This hood covers the 200 V entry on top of a servo motor, to IP55 and flame class V0, and must hold its 6.5 mm lead against pull, push and twist; 30,000 a year. Taking the middle of its front edge on the housing as origin, it presses a 1.6 mm rubber gasket to 1.25 mm and a 9 mm rubber bush, 3 mm long, onto the lead at height 5.5 mm; behind the bush the lead carries a ferrule 3.7 mm long, with an 11 × 10.4 mm flange in front and a 7.6 mm barrel behind; a plug with its top at 2.35 mm, centred at y 21.1 mm, with wires at x 0 and ±5 mm, must not work upward. Blind M2.5 threads, 3.2 mm deep, lie at x ±9.4, y 13 mm; between them an earth screw at x −1.4, y 14.5 mm stands 3.4 mm high, with a washer and lug that reach from x −4.4 to 4.1 mm; and there is room for 35 mm of width, 32 mm of length and 18 mm of height.

Live wires, a flame class and many small inner walls call for a moulded insulator: PA6-GF30 V0, with 2° of draft and 1.8 mm walls; the walls round the screw slots are 1.35 mm with 1° of draft, and the ribs inside have 0.6°. The hood is 25 × 26 mm and 14 mm high, gabled toward the top.

The front wall is thickened to 3 mm, so it squeezes the bush along its whole length in an 8.5 mm arch. A rib follows at 7.1 mm. The 3.7 mm ferrule is trapped in the gap between, 4.1 mm at the foot and 4 mm at the lead's height, so pull and push end in the plastic and the bush only seals. The ferrule's flat-sided flange resists twist.

Two more ribs hang from the roof at x ±2.5 mm, between the wires, and end 0.2 mm above the plug, so it cannot climb off its contacts.

The screws sit 7.5 mm up in slots open to the sides, and M2.5 × 10 screws then enter the housing by 2.5 mm. Collars of 4.6 mm round them reach the housing and stop the gasket's squeeze at 22%.

The model, in CadQuery:

```python
"""Power hood."""

from math import cos, radians, sin, tan
import cadquery as cq

M25_CLEAR = 2.9
HOUSING_W = 61.5
EDGE_Y = 26.7
EDGE_IN = 3.1
EDGE_PITCH = 5
STATOR_PLUG_SIZE = (14.9, 5, 9.5)
SEAL_SET = 1.25
BUSH_SQUEEZE = 0.25
COLLAR_OD = 4.6
HOOD_W = 25
HOOD_L = 26
HOOD_H = 14
HOOD_SKIRT = 5.4
HOOD_TOP_W = 19.4
HOOD_TOP_L = 18.5
HOOD_WALL, HOOD_R, HOOD_DRAFT = 1.8, 1.2, 2
HOOD_SCREW_X, HOOD_SCREW_Y, HOOD_SEAT, HOOD_POCKET_W = 9.4, 13, 7.5, 5.6
POWER_LEAD_D, POWER_LEAD_Z, POWER_BUSH_D = 6.5, 5.5, 9
POWER_BUSH_L = 3
STOP_RIB_Y = 7.1
STOP_RIB_T = 1
STOP_W = 12
JACKET_PLAY = 0.2
STATOR_PLUG_TOP = EDGE_Y - EDGE_IN + STATOR_PLUG_SIZE[2] - HOUSING_W / 2


def polar(r, angle):
    return r * cos(radians(angle)), r * sin(radians(angle))


def slope(angle):
    return tan(radians(angle))


HOOD_SCREWS = [(s * HOOD_SCREW_X, HOOD_SCREW_Y) for s in (1, -1)]


def arch(d, z, y, length):
    """A cable bush's shape: round about the cable at height z, with flanks that lean out to the floor."""
    x, rise = polar(d / 2, HOOD_DRAFT)
    foot = x + (z + rise) * slope(HOOD_DRAFT)
    return (
        cq.Workplane("XZ", origin=(0, y, 0))
        .moveTo(x, z + rise)
        .threePointArc((0, z + d / 2), (-x, z + rise))
        .lineTo(-foot, 0)
        .lineTo(foot, 0)
        .close()
        .extrude(-length)
    )


def hood_form(inset, base):
    """The power hood's gabled form from height base, inset from its outside."""
    half, top, lean = HOOD_W / 2 - inset, HOOD_H - inset, slope(HOOD_DRAFT)
    skirt, rise = HOOD_SKIRT - 0.2 * inset, HOOD_SKIRT - 0.4 * inset
    side = [(half - base * lean, base), (half - skirt * lean, skirt), (HOOD_TOP_W / 2 - 0.7 * inset, top)]
    length = (
        cq.Workplane("YZ")
        .polyline([
            (inset + base * lean, base),
            (HOOD_L - inset - base * lean, base),
            (HOOD_L - inset - rise * lean, rise),
            (HOOD_TOP_L - 0.45 * inset, top),
            (inset + top * lean, top),
        ])
        .close()
        .extrude(HOOD_W, both=True)
    )
    return (
        cq.Workplane("XZ")
        .polyline(side + [(-x, z) for x, z in reversed(side)])
        .close()
        .extrude(-HOOD_L)
        .intersect(length)
        .edges()
        .filter(
            lambda e: e.Center().z > base + 0.1
            and not (e.Center().z < HOOD_SKIRT + 0.1 and abs(e.tangentAt(0.5).z) < 0.5)
        )
        .fillet(0.5 if inset else HOOD_R)
    )


def screw_pockets(width, base, height):
    """Upright slots round the power hood's screws, open to the sides."""
    spread = 2 * height * slope(1)
    return (
        cq.Workplane("XY", origin=(1.5 * HOOD_SCREW_X, HOOD_SCREW_Y, base))
        .slot2D(HOOD_SCREW_X + width, width)
        .workplane(offset=height)
        .slot2D(HOOD_SCREW_X + width + spread, width + spread)
        .loft()
        .mirror("YZ", union=True)
    )


def hood_outside():
    return hood_form(0, SEAL_SET).cut(screw_pockets(HOOD_POCKET_W, HOOD_SEAT, HOOD_H))


def roof_rib(xy, width, length, low):
    """A rib that hangs from the power hood's roof down to the height low."""
    height = HOOD_H - low
    spread = 2 * height * slope(0.6)
    return (
        cq.Workplane("XY", origin=(*xy, low))
        .rect(width, length)
        .workplane(offset=height)
        .rect(width + spread, length + spread)
        .loft()
    )


def hood_room(base):
    room = hood_form(HOOD_WALL, base).cut(screw_pockets(HOOD_POCKET_W + 2.4, -1, HOOD_H + 1))
    # A pad squeezes the bush along its whole length; the ferrule lies between it and a rib
    for front, back in ((0, POWER_BUSH_L), (STOP_RIB_Y, STOP_RIB_Y + STOP_RIB_T)):
        room = room.cut(roof_rib((0, (front + back) / 2), STOP_W, back - front, 0))
    # Two ribs between the cores keep the stator's plug down
    for side in (-1, 1):
        room = room.cut(roof_rib((side * EDGE_PITCH / 2, HOOD_L - 3), 1.2, 6, STATOR_PLUG_TOP + 0.2))
    return room


hood = (
    hood_outside()
    .cut(hood_room(0))
    .cut(arch(POWER_BUSH_D - 2 * BUSH_SQUEEZE, POWER_LEAD_Z, -1, POWER_BUSH_L + 2))
    .cut(arch(POWER_LEAD_D + JACKET_PLAY, POWER_LEAD_Z, STOP_RIB_Y - 0.5, STOP_RIB_T + 1))
    .union(cq.Workplane("XY").pushPoints(HOOD_SCREWS).circle(COLLAR_OD / 2).extrude(SEAL_SET))
    .cut(cq.Workplane("XY").pushPoints(HOOD_SCREWS).circle(M25_CLEAR / 2).extrude(HOOD_H))
)

result = hood
```
